A drone's camera sits in a clamp hung from a friction hinge. This is the clamp's main piece: hinge at the top, fixed lower jaw, and a guide for a sliding upper jaw. Heights are from the hinge axis.

- Camera: 33 mm deep, 30 mm high, centre 97 mm down, its back in the plane of the hinge axis. Its 1/4-20 base thread is 15 mm ahead of that plane. A 1 mm pad lies beneath.
- Link: 10 mm wide, ends rounded to 5.5 mm. It swings from 20 degrees forward of upright to 80 degrees back, with stops.
- Hinge: M4 x 25 screw, lock nut and springs, pressing the link with 420 N on a fibre washer, 11 mm across and 0.5 mm thick, that lies against the cheek with the nut.
- Upper jaw's tongue: 35 mm long, 20 mm wide, flaring at 45 degrees to 23.6 mm at 2.6 mm deep. It slides up 30 mm and goes in from the front before the camera.
- An M4 thumb screw, 55 mm down when shut, locks it with a thin nut, 7 mm across flats.
- A hand pushes 25 N at the camera. Sunlight, 35 °C.
- Ten a year.

The back is a plate 36 mm wide and 8 mm thick, and its depth is shared out for the sliding jaw. The guide takes 2.6 mm with 45 degree lips and 0.4 mm of play each side. A 1.8 mm web follows, which the thumb screw clamps against. Behind it a slot 7.4 mm wide keeps the nut from turning. The nut enters through a gate above its travel. Low down the lips are left off, so the tongue goes straight in and then slides up.

The lower jaw is 7 mm thick and reaches 29 mm forward. The tripod screw passes through it, with its head sunk.

At the hinge, one cheek is opened so the springs press the link directly. The head extends 11 mm ahead of the pin and 6.5 mm above it to form the front stop. Its rounded top edge meets the link 8.4 mm from the pin: 25 N x 97 / 8.4 = 290 N there. That is why it is printed solid, in ASA for the sun. It lies on its back, with fine layers for the guide.

The part in CadQuery (millimetres):

```python
"""Clamp spine."""

from math import cos, radians, sin
import cadquery as cq

LINK_R = 5.5
MOUNT_W, FORK_GAP = 36, 11
PIN_SEAT = 8
PIN_TRAP = (7.3, 6.1)
PIN_FLOOR = 15.8
FORK_FRONT = 20
FORK_BACK = 80
SEAM_W = 0.8
SEAM_DEPTH = 0.3
SPINE_SEAM_Y = 3
SLOT_RIM_W = 12
SPINE_T, HEAD_Y, HEAD_Z, HEAD_ARCH = 8, -11, (-15, 6.5), (30, -11.5)
CAMERA = (175, 33, 30)
CAMERA_Z = -97
JAW_L, JAW_T, JAW_PAD = 29, 7, (28, 20, 1)
TRIPOD_Y = -15  # 1/4-20 tripod thread of the camera
JAW_Z = CAMERA_Z + CAMERA[2] / 2 + JAW_PAD[2]
FOOT_Z = CAMERA_Z - CAMERA[2] / 2 - JAW_PAD[2]
SLIDER_W, SLIDER_T, WEB_Y, KNOB_Z, JAW_TRAVEL = 20, 2.6, 4.4, -55, 30
SLIDER_TOP, SLIDER_PLAY, DOVETAIL, JAW_DROP = KNOB_Z + 9, 0.4, 1.8, 29.5  # the jaw goes in JAW_DROP low, before the camera
NUT_SLOT, NUT_GATE_Z = (7.4, 2.6), -16.5  # T-slot for a thin nut M4, and where the nut goes in
M4_WASHER = (4.3, 9, 0.8)


def polar(r, angle):
    return r * cos(radians(angle)), r * sin(radians(angle))


def rounded(width, height, radius):
    return cq.Sketch().rect(width, height).vertices().fillet(radius)


def across_y(y, z=0):
    """The workplane at y with x and z as its axes, centred at height z; it extrudes toward -y."""
    return cq.Workplane("XZ", origin=(0, y, z))


def fork_slot(front, back):
    """The room that the link sweeps between two angles about x, counted from +z toward +y."""
    angles = (back, (front + back) / 2, front)
    sketch = cq.Sketch().circle(LINK_R + 0.3)
    sketch = sketch.polygon([(0, 0), *[polar(24, 90 - a) for a in angles], (0, 0)])
    for a in angles:
        sketch = sketch.push([polar(12, 90 - a)]).rect(2 * LINK_R, 24, angle=-a).reset()
    return cq.Workplane("YZ", origin=(-FORK_GAP / 2, 0, 0)).placeSketch(sketch.clean()).extrude(FORK_GAP)


def pin_hole():
    """Wide through the +x cheek, so that the screw presses the link itself; blind behind the trapped nut."""
    wide, narrow = M4_WASHER[1] / 2 + 0.2, M4_WASHER[0] / 2
    return (
        cq.Workplane("XY")
        .polyline([(-PIN_FLOOR, 0), (MOUNT_W, 0), (MOUNT_W, wide), (0, wide), (0, narrow), (-PIN_FLOOR, narrow)])
        .close()
        .revolve(360, (0, 0, 0), (1, 0, 0))
    )


def nut_pocket():
    """Room for a hinge's lock nut and the washer that spreads its load; both slide in from the back."""
    seat = cq.Workplane("YZ", origin=(-PIN_SEAT, 0, 0))
    nut = seat.polygon(6, PIN_TRAP[0] / cos(radians(30))).extrude(-PIN_TRAP[1])
    way_in = seat.center(7, 0).rect(14, PIN_TRAP[0]).extrude(-PIN_TRAP[1])
    washer_w = M4_WASHER[1] + 0.4
    washer = seat.center(7, 0).slot2D(14 + washer_w, washer_w).extrude(-(M4_WASHER[2] + 0.4))
    return nut.union(way_in).union(washer)


foot = FOOT_Z - JAW_T
jaw = (
    cq.Workplane("XY", origin=(0, -JAW_L, foot))
    .box(MOUNT_W, JAW_L + SPINE_T, JAW_T, centered=(True, False, False))
    .edges("|Z and <Y")
    .fillet(7)
)
spine = (
    cq.Workplane("YZ")
    .polyline([(0, FOOT_Z), (SPINE_T, FOOT_Z), (SPINE_T, HEAD_Z[1]), (HEAD_Y, HEAD_Z[1]), (HEAD_Y, HEAD_Z[0]), (0, HEAD_Z[0] - 4)])
    .close()
    .extrude(MOUNT_W / 2, both=True)
    .edges("|X and >Z")
    .fillet(5)
    .union(jaw)
    .edges("<Z")
    .fillet(2)
)
spine = spine.cut(fork_slot(-FORK_FRONT, FORK_BACK)).cut(pin_hole()).cut(nut_pocket())
spine = spine.cut(across_y(HEAD_Y + 1.5, -7).placeSketch(rounded(10, 3, 1)).extrude(2))
spine = spine.cut(across_y(0, HEAD_ARCH[1] - HEAD_ARCH[0]).circle(HEAD_ARCH[0]).extrude(-HEAD_Y))

# Dovetail guide; its lips are left off behind the camera, where the tongue goes in
low, gate, high = JAW_Z - JAW_DROP - 0.5, SLIDER_TOP - JAW_DROP + 0.5, SLIDER_TOP + JAW_TRAVEL + 1
neck = SLIDER_W / 2 + SLIDER_PLAY
half = [(neck, -0.3), (neck, SLIDER_T - DOVETAIL), (neck + DOVETAIL, SLIDER_T)]
guide = (
    cq.Workplane("XY", origin=(0, 0, gate))
    .polyline(half + [(-x, y) for x, y in reversed(half)])
    .close()
    .extrude(high - gate)
)
entry = (
    across_y(SLIDER_T, (low + gate) / 2)
    .rect(SLIDER_W + 2 * (DOVETAIL + SLIDER_PLAY), gate - low)
    .extrude(SLIDER_T)
)
slot_z, slot_l = KNOB_Z + JAW_TRAVEL / 2 - 1.2, JAW_TRAVEL + 2
slot = across_y(SPINE_T, slot_z).slot2D(slot_l + 4.4, 4.4, 90).extrude(SPINE_T)
spine = spine.cut(guide).cut(entry).cut(slot)

# Oval rim round that slot, and the seam along each flank
rim_in = SLOT_RIM_W - 2 * SEAM_W
rim = (
    across_y(SLIDER_T, slot_z)
    .slot2D(slot_l + SLOT_RIM_W, SLOT_RIM_W, 90)
    .slot2D(slot_l + rim_in, rim_in, 90)
    .extrude(-SEAM_DEPTH)
)
seams = (
    cq.Workplane("XY", origin=(0, SPINE_SEAM_Y, FOOT_Z))
    .rarray(MOUNT_W, 1, 2, 1)
    .rect(2 * SEAM_DEPTH, SEAM_W)
    .extrude(HEAD_Z[0] - FOOT_Z)
)
spine = spine.cut(rim).cut(seams)

# Roofed slot that keeps the nut keyed, open at the back above its travel
low, high = KNOB_Z - 7, NUT_GATE_Z + 4.5
nut_slot = (
    across_y(WEB_Y + NUT_SLOT[1], (low + high) / 2)
    .placeSketch(rounded(NUT_SLOT[0], high - low, 1))
    .extrude(NUT_SLOT[1])
)
nut_gate = across_y(SPINE_T, NUT_GATE_Z).placeSketch(rounded(NUT_SLOT[0], 9, 1)).extrude(SPINE_T - WEB_Y)
spine = spine.cut(nut_slot).cut(nut_gate)

spine = spine.faces("<Z").workplane(origin=(0, TRIPOD_Y, foot)).cboreHole(6.8, 12, 3, JAW_T)

result = spine
```
